Output shaft of a 50 W servo motor. Positions count from the mounting face, plus toward the load.

- Load end: plain 8 h6, to +25.
- Front bearing, 8 x 19 x 6: from -8 to -2, inner ring 11.5 outside. A spring pushes it rearward with up to 26 N.
- Two rotor cores, bore 9 H6, each 10.5 long: from -32.75 to -11.75, pressed on.
- Rear bearing, 6 x 19 x 6: from -47.2 to -41.2, inner ring 10.2 outside. It takes thrust both ways.
- Encoder hub: bore 6 H6, 4.8 deep, starting 0.3 behind the rear bearing. A shim fills that gap: bore 6.05, 8 outside, chosen from 0.1 to 0.6 thick. An M2 screw in the shaft's end clamps hub and shim against that bearing's inner ring; with the 0.3 shim the screw reaches 3.2 mm into the shaft.
- Loads: 68 N radial at +12.5, 58 N axial either way, 0.48 N m peak, up to 5000 rpm.
- Quantity: 50,000 a year.

Everything but the front bearing goes on from the rear, so the diameters rise from that end: 5.994 for the hub, 6.005 for the bearing, an 8 mm neck, 9.02 for the cores and a 10.6 collar. The collar stops the cores on one side and the front inner ring on the other. The neck's shoulder passes inward thrust to the rear bearing.

These steps suit cold forming from C45 wire. The lathe then cuts centres and reliefs, and the fits are ground between centres. The journals come out at k5.

The five reliefs are 1 mm wide and 0.15 deep. Three let rings and cores seat squarely on their shoulders; the other two lie where a journal ends. The worst one lies under the front bearing: 30 N x 37.2 mm on a 7.7 mm section gives 25 MPa, which is low for C45.

The rear centre is tapped M2, 4.2 deep, for the hub's screw. The shaft is 76.9 mm long.

The model, in CadQuery:

```python
"""Shaft. Z runs from its encoder end toward the load; the mounting face lies at Z = 51.9."""

import cadquery as cq

LEAD_IN = 0.3
COVER_L = 26.9
GASKET_GAP = 0.8
REAR_L = 14.5
SHEET_T, SHEETS = 0.35, 46  # stacked to a height of 16.1 +-0.2: the die's gauge adds or drops a sheet
FRONT_L = 14.2
Z_REAR = COVER_L + GASKET_GAP
Z_STACK = Z_REAR + REAR_L
Z_FRONT = Z_STACK + SHEETS * SHEET_T
Z_FACE = Z_FRONT + FRONT_L
Z_MIDDLE = (Z_STACK + Z_FRONT) / 2
PILOT_H = 3
RELIEF_DEPTH = 0.15
RECESS_DEPTH = 2
SHAFT_D, SHAFT_OUT, TIP_CHAMFER = 8, 25, 0.6
CENTRE_D, CENTRE_MOUTH, CENTRE_DEPTH = 1.6, 3.2, 3
FRONT_BEARING = (SHAFT_D, 19, 6, 11.5)  # 698
REAR_BEARING = (6, 19, 6, 10.2)  # 626: C = 2.3 kN, over 20,000 h at 3000 rpm under the rated loads and the preload
LIP_T = 1.5
SPRING_GAP = 1.5
SPRING_SEAT = PILOT_H - RECESS_DEPTH - LIP_T
Z_FRONT_BEARING = Z_FACE + SPRING_SEAT - SPRING_GAP - FRONT_BEARING[2]
REAR_BOSS_H = 3.9
REAR_SHOULDER = LIP_T - REAR_BOSS_H
Z_REAR_BEARING = Z_REAR + REAR_SHOULDER
Z_RETAINER = Z_REAR_BEARING + REAR_BEARING[2]
M2 = 2
M2_CORE = 1.6
CORE_L = 10.5
CORE_BORE = 9
CORE_PRESS = 0.02
COLLAR_D, NECK_D, GROOVE_W, REAR_CENTRE = 10.6, 8, 1, 2.4
JOURNAL_PRESS, HUB_PLAY = 0.005, 0.006  # k5 in the bearings, a close slide in the hub
Z_SHAFT_END = 20.6
SHAFT_TAP_DEPTH, SHAFT_DRILL_DEPTH = 4.2, 5
HUB_BORE = REAR_BEARING[0]


def shaft_steps():
    """Diameter and end of each step, from the encoder end."""
    steps = [(HUB_BORE - HUB_PLAY, Z_REAR_BEARING), (REAR_BEARING[0] + JOURNAL_PRESS, Z_RETAINER), (NECK_D, Z_MIDDLE - CORE_L),
             (CORE_BORE + CORE_PRESS, Z_MIDDLE + CORE_L), (COLLAR_D, Z_FRONT_BEARING),
             (FRONT_BEARING[0] + JOURNAL_PRESS, Z_FRONT_BEARING + FRONT_BEARING[2]), (SHAFT_D, Z_FACE + SHAFT_OUT)]
    return [(diameter, z - Z_SHAFT_END) for diameter, z in steps]


def shaft_reliefs():
    """Diameter and start of the grinding reliefs: beside each shoulder that a ring or core stands on, and where a journal ends."""
    hub, rear, _, seat, collar, front, _ = shaft_steps()
    return [(rear[0], hub[1] - GROOVE_W), (rear[0], rear[1] - GROOVE_W), (seat[0], seat[1] - GROOVE_W), (front[0], collar[1]), front]


start = 0
part = cq.Workplane()
for diameter, end in shaft_steps():
    part = part.union(cq.Workplane(origin=(0, 0, start)).circle(diameter / 2).extrude(end - start))
    start = end

for z in (0, shaft_steps()[2][1]):
    rims = part.edges("%CIRCLE").filter(lambda e: abs(e.Center().z - z) < 1e-3)
    part = rims.sort(lambda e: e.radius())[-1].chamfer(LEAD_IN)
part = part.faces(">Z").edges().chamfer(TIP_CHAMFER)

for diameter, z in shaft_reliefs():
    part = part.cut(
        cq.Workplane(origin=(0, 0, z))
        .circle(COLLAR_D / 2)
        .circle(diameter / 2 - RELIEF_DEPTH)
        .extrude(GROOVE_W)
    )

part = part.faces(">Z").workplane(origin=(0, 0, 0)).cskHole(CENTRE_D, CENTRE_MOUTH, 60, CENTRE_DEPTH)
# M2 for the disc hub, in the rear centre hole
part = part.faces("<Z").workplane(origin=(0, 0, 0)).cskHole(M2, REAR_CENTRE, 60, SHAFT_TAP_DEPTH)
part = part.faces("<Z").workplane(origin=(0, 0, 0)).hole(M2_CORE, SHAFT_DRILL_DEPTH)

result = part
```
